In a pneumatic gripper this piece rises with an acetal piston and spreads two rollers, which work the jaws. Take the piston's top face as z = 0. The piece is pressed into a Ø6.0 hole there, 14 mm deep, and must stay put without a fastener. The rollers are Ø13 and 5 mm wide. Seen from the piston, their axes move from x = ±6.92, z = 19.45 to x = ±11.47, z = 11.57, and each presses with 120 N. A fixed Ø3 dowel crosses at right angles to x, at z = 11.5 when the piston is down. It must stop the rise after 8.25 mm and take about 200 N sideways if one jaw is blocked. The piece has to pass through a Ø16 bore. Two million strokes, greased, at up to 60 °C; 500 pieces a year.

The rollers' path fixes the flanks: 4.55 mm sideways over 7.88 mm of height is 30° to the axis. I keep them flat, so each roller bears on a line. With 120 N on a Ø13 roller the contact pressure is about 0.4 GPa, which calls for a hard surface over a tough core: 16MnCr5, turned, milled, case hardened and ground.

The blade is 6.5 thick, wider than the roller, and 13 wide at its foot, which passes the bore. Its tip is cut flat at 1.4 wide.

The dowel runs in a slot 3.2 wide. The slot's lower end, at z = 1.75, meets the dowel after 8.25 mm and ends the stroke. At the upper end 1.7 mm of steel remains between slot and flank.

The spigot is Ø6.09 and 13 long. Two saw-tooth grooves leave barbs, behind which the acetal closes.

The model, in build123d:

```python
"""Wedge. Its shoulder lies on z = 0."""

import math
from build123d import *

LEAD_IN = 15  # degrees: the cone over which the spigot enters the piston's hole
PIVOT_X, PIVOT_Z = 7.75, 71
STOP_Z = 45
STOP_D = 3
OPEN = 12.5  # degrees from parallel, without air
JAW_TIP = 42.8
AXLE_U = 3.1
AXLE_V = -17.8
HOLE_CHAMFER = 0.3
FACE_U = -5
PLATE_FACE_U = -7.5
PISTON_TOP = 33.5
WEDGE_ANGLE, WEDGE_D, WEDGE_W, WEDGE_TIP = 30, 13, 6.5, 1.4  # half angle; its flanks are flat, so each roller bears on a line, at 0.4 GPa
GUIDE_W, GUIDE_SPARE = 3.2, 0.5  # its slot on the stop pin keeps it square to the rollers, and takes the side load of one blocked jaw
SPIGOT_D, SPIGOT_L, SPIGOT_PRESS = 6, 13, 0.09
SPIGOT_LEAD, SPIGOT_NECK_D, SPIGOT_NECK_L = 0.8, 5.5, 1
BARB_ZS, BARB_RAMP = (-4.5, -7.1), 1  # two saw-tooth grooves leave barbs, behind which the acetal closes
ROLLER_D = 13


def sin(degrees):
    return math.sin(math.radians(degrees))


def cos(degrees):
    return math.cos(math.radians(degrees))


def tan(degrees):
    return math.tan(math.radians(degrees))


def on_jaw(u, v, y=0, angle=OPEN, side=1):
    """Where a point of a jaw lies in the gripper; side is 1 for the jaw at +x and -1 for the other."""
    return [side * (PIVOT_X + u * cos(angle) + v * sin(angle)), side * y, PIVOT_Z + v * cos(angle) - u * sin(angle)]


def apex_z(angle):
    """Height at which the wedge's flanks would meet when both rollers lie on them."""
    x, _, z = on_jaw(AXLE_U, AXLE_V, angle=angle)
    return z + (x * cos(WEDGE_ANGLE) - ROLLER_D / 2) / sin(WEDGE_ANGLE)


SHUT = -math.degrees(math.asin((2 * PIVOT_X + FACE_U + PLATE_FACE_U) / (2 * JAW_TIP)))  # the piston stops just as the jaws' tips would meet
STROKE = apex_z(SHUT) - apex_z(OPEN)
WEDGE_APEX_Z = apex_z(OPEN) - PISTON_TOP  # above the wedge's shoulder
WEDGE_TIP_Z = WEDGE_APEX_Z - WEDGE_TIP / 2 / tan(WEDGE_ANGLE)
GUIDE_FROM = STOP_Z - STOP_D / 2 - PISTON_TOP - STROKE
GUIDE_TO = STOP_Z + STOP_D / 2 - PISTON_TOP + GUIDE_SPARE


def front(y):
    """A plane across the pivots, looking out of the front; its coordinates are x and z."""
    return Plane.XZ.offset(-y)


def rounded(corners):
    """A face through corners (x, y, radius)."""
    with BuildSketch(mode=Mode.PRIVATE) as outline:
        with BuildLine():
            Polyline([corner[:2] for corner in corners], close=True)
        make_face()
        for x, y, radius in corners:
            if radius:
                fillet(outline.vertices().sort_by_distance((x, y, 0))[0], radius)
    return outline.sketch


def turned(points):
    """The half section through points (radius, z) of a round piece."""
    return Plane.XZ * rounded([(r, z, 0) for r, z in points])


r = (SPIGOT_D + SPIGOT_PRESS) / 2
with BuildPart() as wedge:
    revolve(turned([(0, -SPIGOT_L), (r - SPIGOT_LEAD * tan(LEAD_IN), -SPIGOT_L), (r, SPIGOT_LEAD - SPIGOT_L), (r, -SPIGOT_NECK_L), (SPIGOT_NECK_D / 2, -SPIGOT_NECK_L),
                    (SPIGOT_NECK_D / 2, 0), (WEDGE_D / 2, 0), (WEDGE_D / 2, WEDGE_TIP_Z), (0, WEDGE_TIP_Z)]), Axis.Z)
    for z in BARB_ZS:
        root, step = z - BARB_RAMP, z - BARB_RAMP - SPIGOT_NECK_L
        revolve(turned([(r, z), (SPIGOT_NECK_D / 2, root), (SPIGOT_NECK_D / 2, step), (r, step)]), Axis.Z, mode=Mode.SUBTRACT)
    with BuildSketch(front(0)):  # the blade, with its flanks and slot
        Polygon((-WEDGE_D, -SPIGOT_L), (WEDGE_D, -SPIGOT_L), (WEDGE_D, WEDGE_APEX_Z - WEDGE_D / tan(WEDGE_ANGLE)), (0, WEDGE_APEX_Z),
                (-WEDGE_D, WEDGE_APEX_Z - WEDGE_D / tan(WEDGE_ANGLE)), align=None)
        with Locations((0, (GUIDE_FROM + GUIDE_TO) / 2)):
            SlotOverall(GUIDE_TO - GUIDE_FROM, GUIDE_W, rotation=90, mode=Mode.SUBTRACT)
    extrude(amount=WEDGE_W / 2, both=True, mode=Mode.INTERSECT)
    chamfer(wedge.faces().sort_by(Axis.Y)[-1].inner_wires()[0].edges(), HOLE_CHAMFER)  # the stop pin's lead-in

result = wedge.part
```
